Cables from a control cabinet enter a robot's pedestal through this enclosure, which stands on the cast foot between two uprights 142 mm apart. Taking x from the robot's turning axis and heights from the foot, it has the room from x = 38 to 178 and 280 of height; four M5 screws come up through the foot at x = 118 and 146, y = ±36, two M4 for a conduit clamp at x = 90, y = ±11, and the Ø28.5 conduit leaves toward the axis at a height of 25. A separate panel closes the back and the +y side: on its back a 113 x 43 connector and a 114 x 70 hatch stand upright side by side. The box needs an earthing point, carries only the pull of plugs, lives in workshop dust, and is made 300 times a year.

Connector and hatch side by side need 113 of width and 114 of height, plus edges, so I make the box 130 wide and 142 high. That leaves 6 mm to each upright.

With so little load, 1.5 mm DC01 is enough, laser-cut as one blank. Front wall, top, floor and the -y side fold from it, and the open sides wait for the panel. The -y side laps over the edges of top and floor, with a gap of 0.2 mm. The lap alone doesn't keep the dust out: where these two seams meet the front wall, the bends leave a hole about 2 mm wide at each corner. So I have both seams TIG-welded over their whole length before coating, with the holes filled, and dressed flush.

The front wall has a Ø35 hole for a snap-in grommet round the conduit. The sheet is too thin to tap, so the floor has four 6.4 holes for M5 clinch nuts. Two 4.5 holes let the clamp's screws through, and a Ø5 hole at x = 150, y = -14 takes an earth stud. Powder coating comes after the panel is on, with the earth contact masked.

The model, in OpenSCAD:

```openscad
// Connection box.
//
// The origin is the middle of the front wall's outer face, at the brief's x = 49 and 71 above the foot.
// Here x is up, y is the brief's -y, and z leads away from the robot's axis.
// FOOT_TOP, BOX_BUSH_Z and BOX_MID are heights from the ground, 24 below the top of the foot.

$fn = 96;
eps = 0.01;

SHEET = 1.5;
BEND = 1.5;  // folded edges are round

FOOT_TOP = 24;
BOX_X = 49;
BOX_L = 129;
BOX_W = 130;
BOX_H = 142;
BUSH_D = 35;
BOX_BUSH_Z = 49;
BOX_BOLTS = [for (x = [118, 146], y = [-36, 36]) [x, y]];
BOX_BOLT_HOLE = 6.4;  // clinch hole, M5
GRIP_X = 90;
GRIP_BOLT = [[GRIP_X, -11], [GRIP_X, 11]];
GRIP_BOLT_HOLE = 4.5;  // clearance, M4
EARTH_STUD = [150, -14];
EARTH_STUD_HOLE = 5;
BOX_MID = FOOT_TOP + BOX_H / 2;
BOX_WALLS = BOX_L - SHEET;

// a leg laps over its neighbour's edge, or stands between two
OVER = SHEET + BEND;
BETWEEN = BEND - 0.2;
NECK = OVER + 2;  // above its bend a leg may be wider, to close a corner
HALF_H = BOX_H / 2 - OVER;
HALF_W = BOX_W / 2 - OVER;
EDGE = SHEET - BOX_W / 2;  // the open side
CORNER_R = 2;

// Outlines and holes of the legs are (along, height).
BOX_FLOOR_HOLES = [
    for (p = BOX_BOLTS) [p[1], p[0] - BOX_X, BOX_BOLT_HOLE],
    for (p = GRIP_BOLT) [p[1], p[0] - BOX_X, GRIP_BOLT_HOLE],
    [EARTH_STUD[1], EARTH_STUD[0] - BOX_X, EARTH_STUD_HOLE]
];

module side_leg() {
    polygon([
        [EDGE, OVER],
        for (a = [180 : -3.75 : 90])
            [EDGE + CORNER_R + CORNER_R * cos(a), BOX_WALLS - CORNER_R + CORNER_R * sin(a)],
        [HALF_W + BETWEEN, BOX_WALLS],
        [HALF_W + BETWEEN, NECK],
        [HALF_W, NECK],
        [HALF_W, OVER]
    ]);
}

module wide_leg() {
    polygon([
        [-HALF_H, OVER],
        [-HALF_H, NECK],
        [-HALF_H - OVER, NECK],
        [-HALF_H - OVER, BOX_WALLS],
        [HALF_H + OVER, BOX_WALLS],
        [HALF_H + OVER, NECK],
        [HALF_H, NECK],
        [HALF_H, OVER]
    ]);
}

// The quarter bend, with a short tongue into the base and into the leg.
module bend_profile(lap = 1) {
    polygon([
        [-OVER - lap, 0],
        for (a = [-90 : 3.75 : 0]) [-OVER + OVER * cos(a), OVER + OVER * sin(a)],
        [0, OVER + lap],
        [-SHEET, OVER + lap],
        for (a = [0 : -3.75 : -90]) [-OVER + BEND * cos(a), OVER + BEND * sin(a)],
        [-OVER - lap, SHEET]
    ]);
}

// A leg bent up 90 degrees from the base; its outline is the child.
module flange(side, at, start, end, holes = []) {
    rotate(side) {
        translate([at, end, 0])
            rotate([90, 0, 0])
                linear_extrude(end - start)
                    bend_profile();
        translate([at - SHEET, 0, 0])
            rotate([90, 0, 90])
                linear_extrude(SHEET)
                    difference() {
                        children();
                        for (h = holes)
                            translate([h[0], h[1]])
                                circle(d = h[2]);
                    }
    }
}

// The base is the front wall, x up; the far side comes with the back.
module base() {
    difference() {
        translate([-HALF_H, EDGE, 0])
            cube([2 * HALF_H, HALF_W - EDGE, SHEET]);
        translate([BOX_BUSH_Z - BOX_MID, 0, -eps])
            cylinder(d = BUSH_D, h = SHEET + 2 * eps);
    }
}

union() {
    base();

    // its seams with top and floor are TIG-welded all along, corner holes filled, and dressed flush
    flange(90, BOX_W / 2, -HALF_H, HALF_H)
        wide_leg();

    flange(0, BOX_H / 2, EDGE, HALF_W)
        side_leg();

    flange(180, BOX_H / 2, -HALF_W, -EDGE, BOX_FLOOR_HOLES)
        mirror([1, 0])
            side_leg();
}
```
